Torque for a robot's shoulder passes through this shaft, from a bevel wheel to the crank that carries the arm: 110 N·m in use, 155 at peak. The motion is slow, 15°/s, in grease. We build 20 a year.

Positions along the axis are in mm from the crank's middle. The crank is 12 thick and has a hexagon hole, 22 across flats. The wheel has the same hexagon and lies from +6 to +22; its teeth push it toward plus. Two ball bearings, 17 x 40 x 12 with inner rings Ø24.4, lie from 25 to 37 on both sides. Between crank and minus bearing a cable drum with a Ø22.4 bore surrounds you.

The crank is in place first, and the shaft with its wheel on goes in from the plus side.

Crank and wheel already have hexagon holes, so the shaft needs no keys. A milled hexagon, 22.02 mm across, runs from -6 to +22 and takes both with a light press. On its inscribed circle 155 N·m gives 16T/πd³ = 74 MPa, easy for 42CrMo4. The rest is turned.

The order of assembly shapes the minus side. That end has to pass through the crank's hexagon, so the shank there is Ø21.8 mm, which also clears the cable drum's bore.

On the plus side a Ø30 mm collar, 2.5 mm thick, stands behind the wheel. It is wider than the hexagon's 25.4 mm corners, so it takes the teeth's thrust and leads it to the bearing. The shoulder at the ring is Ø23.8 mm and touches only the inner ring.

Both journals are 12 mm long and 0.02 mm under 17, so that the bearings slide on with their caps.

CAD program (CadQuery, mm):

```python
"""Shoulder shaft. Wheel and crank sit on its hexagon; the collar takes the wheel's thrust to the bearing."""

import math
import cadquery as cq

PRESS = 0.04
SEAT_EASY = 0.02
BORE, RING, WIDTH = 17, 24.4, 12  # the 6203 bearing
SEAT = 25
HEXAGON = 22
CRANK_THICK = 12

# The radii of the shaft's journal and shoulder, and where it ends.
journal, shoulder, end = (BORE - SEAT_EASY) / 2, RING / 2 - 0.3, SEAT + WIDTH
near = min(shoulder, HEXAGON / 2 - 0.1)  # on the side of the wires
collar, back = round(0.66 * HEXAGON), 22

shaft = (
    cq.Workplane("XY", origin=(0, 0, -end))
    .circle(journal)
    .extrude(2 * end)
    .faces("<Z or >Z")
    .edges()
    .chamfer(0.4)
)
shank = cq.Workplane("XY", origin=(0, 0, -SEAT)).circle(near).extrude(SEAT + back)
hexagon = (
    cq.Workplane("XY", origin=(0, 0, -CRANK_THICK / 2))
    .polygon(6, 2 * (HEXAGON + PRESS / 2) / math.sqrt(3))
    .extrude(back + CRANK_THICK / 2)
)
thrust_collar = (
    cq.Workplane("XY", origin=(0, 0, back))
    .circle(collar)
    .extrude(2.5)
    .faces(">Z")
    .edges()
    .chamfer(0.4)
)
bearing_shoulder = cq.Workplane("XY", origin=(0, 0, back)).circle(shoulder).extrude(SEAT - back)

result = shaft.union(shank).union(hexagon).union(thrust_collar).union(bearing_shoulder)
```
